A dark panel fills the dip in the front of a robot's white skirt, just below the waist. Heights are from the floor, other sizes from the robot's upright axis.

- The dip's edge, seen from the front (x, height): (0, 854), (±40, 863), (±72, 888), (±106, 930), in smooth arcs. It is cut from the front back to 36 in front of the axis.
- The skirt's outside is nearly elliptical. Half width and front: 136 and 117 at height 859; 130 and 111 at 885; 120 and 104 at 910. Its top outer edge, at 924, is rounded to a radius of 6.
- A support ring's top lies at 920, with M4 threads at x = ±45, 52 in front. The waist cover stands at 924 and is screwed down through this panel.
- Hands and hips knock against it.
- It should look set in.
- 60 a year.

The panel curves both ways and has a roof, and only 60 are needed a year. Sintering PA12 makes it in one piece without a tool, and paint gives the dark colour.

Its face follows the skirt's shape but lies 1.5 mm deeper, so it reads as set in and small differences between the two pieces don't show as a step. The edge stands 0.6 mm above the dip's, so the paint doesn't rub.

The top outer edge is rounded to a radius of 4.5 mm. Left sharp beside the skirt's rounded one, its corner would stand about 0.2 mm proud of the skirt where they meet, and hands could knock on it. The radius keeps it inside the skirt's rounding: the 1.5 mm depth of the face runs out smoothly to nothing at the flat top, where both pieces end at 924.

The wall is 3 mm thick, for knocks. The roof is 4 mm because it fills the space between ring and waist cover, from 920 to 924. Two 4.5 mm holes let the waist's M4 screws pass into the ring, so the panel is clamped and needs no fixings of its own. Below the roof it is open at the back, which lets loose powder out.

The part in FreeCAD (millimetres):

```python
"""Hip insert."""

import math
import FreeCAD as App
import Part
from FreeCAD import Vector

BOTH = 1, -1  # the robot faces -y; its left arm is at +x
FAR = 400


def grid(a, b, centre=(0, 0)):
    """The four corners of a hole pattern, a and b from its centre."""
    return [(centre[0] + i * a, centre[1] + j * b) for i in BOTH for j in BOTH]


SKIRT_ROWS = [(210, 247, -247, 247, 2), (227, 242, -242, 242, 2), (286, 223, -223, 223, 2), (340, 203, -203, 203, 2), (393, 182, -182, 182, 2),
              (446, 162, -161, 161, 2), (498, 145, -143, 143, 2), (551, 134, -129, 131, 2.05), (603, 130, -122, 127, 2.1), (655, 131, -120, 127, 2.15),
              (706, 135, -121, 130, 2.2), (758, 139, -122, 133, 2.2), (821, 140, -121, 132, 2.2), (859, 136, -117, 125, 2.2), (885, 130, -111, 116, 2.2),
              (910, 120, -104, 105, 2.2), (936, 104, -95, 91, 2.2)]
WALL = 3
SEAM = 0.4
SKIRT_Z1 = 924
SKIRT_WALL = 4
SKIRT_CORNER = 6  # radius of the skirt's top outer edge
HIP_EDGE = [(0, 854), (40, 863), (72, 888), (106, 930)]  # x, z: the dip in front of the hips, in three arcs a side
HIP_Y, HIP_RECESS = -36, 1.5
CLEAR = {2: 2.4, 2.5: 2.9, 3: 3.4, 4: 4.5, 5: 5.5, 6: 6.6, 8: 9}  # clearance holes
WAIST_SCREWS = [*grid(45, 52), (79, -24), (-79, -24)]


def eased(rows, count):
    """Rows at even steps, on curves that pass through the given ones without overshoot."""
    steps = [math.hypot(b[0] - a[0], max(abs(v - u) for u, v in zip(a[1:4], b[1:4]))) for a, b in zip(rows, rows[1:])]
    rates = [[(v - u) / h for u, v in zip(a, b)] for a, b, h in zip(rows, rows[1:], steps)]
    slopes = [rates[0], *([2 * p * q / (p + q) if p * q > 0 else 0 for p, q in zip(a, b)] for a, b in zip(rates, rates[1:])), rates[-1]]
    out = []
    for i in range(count):
        s, k = i * sum(steps) / (count - 1), 0
        while k < len(steps) - 1 and s > steps[k]:
            s, k = s - steps[k], k + 1
        t, h = s / steps[k], steps[k]
        out.append([(1 + 2 * t) * (1 - t) ** 2 * a + t * (1 - t) ** 2 * h * p + t * t * (3 - 2 * t) * b + t * t * (t - 1) * h * q
                    for a, b, p, q in zip(rows[k], rows[k + 1], slopes[k], slopes[k + 1])])
    return out


def inset(rows, wall):
    """The rows moved in by wall, square to the surface."""
    out = []
    for k, (z, half, front, back, full) in enumerate(rows):
        a, b = rows[max(k - 1, 0)], rows[min(k + 1, len(rows) - 1)]
        leans = [way * (b[i] - a[i]) / (b[0] - a[0]) for i, way in ((1, 1), (2, -1), (3, 1))]
        rise = wall * math.sin(math.atan(sum(leans) / 3))
        side, fore, aft = [wall * math.hypot(1, lean) - rise * lean for lean in leans]
        out.append((z + rise, half - side, front + fore, back - aft, full))
    return out


def bezier(*poles):
    curve = Part.BezierCurve()
    curve.setPoles(list(poles))
    return curve.toShape()


def section(z, half, front, back, full):
    """One level of a sculpted body: eight cubic arcs that run into each other."""
    def spot(turn):
        c, s = math.sin(turn), math.cos(turn)
        r = (abs(c) ** full + abs(s) ** full) ** (-1 / full)
        return Vector(half * r * c, (front + back) / 2 + (back - front) / 2 * r * s, z)
    turns = [(k + 0.5) * math.pi / 4 for k in range(9)]
    handle = [(spot(t + 0.01) - spot(t - 0.01)) * (50 * 4 / 3 * math.tan(math.pi / 16)) for t in turns]
    return Part.Wire([bezier(spot(a), spot(a) + p, spot(b) - q, spot(b)) for a, b, p, q in zip(turns, turns[1:], handle, handle[1:])])


def body(rows, wall=0, count=26):
    """A smooth solid through rows; with wall, the room inside it."""
    levels = eased(rows, count)
    sections = [section(*r) for r in (inset(levels, wall) if wall else levels)]
    return Part.makeLoft(sections, True, False, False, 8)  # solid, not ruled, not closed, up to degree 8


def below(z):
    return Part.makeBox(2 * FAR, 2 * FAR, 3 * FAR, Vector(-FAR, -FAR, z - 3 * FAR))


def tangent_arc(start, end, way):
    """An arc that leaves start along way, and its direction at the end."""
    length = (end - start).Length
    chord = (end - start) * (1 / length)
    middle = start + (way + chord) * (length / (2 * (1 + way.dot(chord))))
    return Part.Arc(start, middle, end).toShape(), chord * (2 * way.dot(chord)) - way


def hip_edge():
    """The dip in front of the hips, (x, z)."""
    tip, first, second, end = [Vector(x, 0, z) for x, z in HIP_EDGE]
    way = tangent_arc(tip, first, Vector(1, 0, 0))[1]
    inner = Part.Arc(Vector(-first.x, 0, first.z), tip, first).toShape()
    middle, way = tangent_arc(first, second, way)
    outer = tangent_arc(second, end, way)[0]
    left = [e.mirror(Vector(0, 0, 0), Vector(1, 0, 0)) for e in (outer, middle)]
    return [*left, inner, middle, outer]


def hip_dip(shift=0):
    x, z = HIP_EDGE[-1]
    top = Part.makeLine(Vector(x, 0, z), Vector(-x, 0, z))
    face = Part.Face(Part.Wire([*hip_edge(), top]))
    return face.translated(Vector(0, HIP_Y - shift, shift)).extrude(Vector(0, -FAR / 2, 0))


def make_hip_insert():
    part = body(SKIRT_ROWS, HIP_RECESS).common(below(SKIRT_Z1))
    top = max(part.Faces, key=lambda f: f.CenterOfMass.z)
    part = part.makeFillet(SKIRT_CORNER - HIP_RECESS, top.Edges)  # stays inside the skirt's rounding
    part = part.common(hip_dip(1.5 * SEAM))
    part = part.cut(body(SKIRT_ROWS, HIP_RECESS + WALL).common(below(SKIRT_Z1 - SKIRT_WALL)))
    for x, y in WAIST_SCREWS:
        if y < HIP_Y:
            part = part.cut(Part.makeCylinder(CLEAR[4] / 2, 2 * SKIRT_WALL, Vector(x, y, SKIRT_Z1), Vector(0, 0, -1)))
    return part


result = make_hip_insert()
Part.show(result)
```
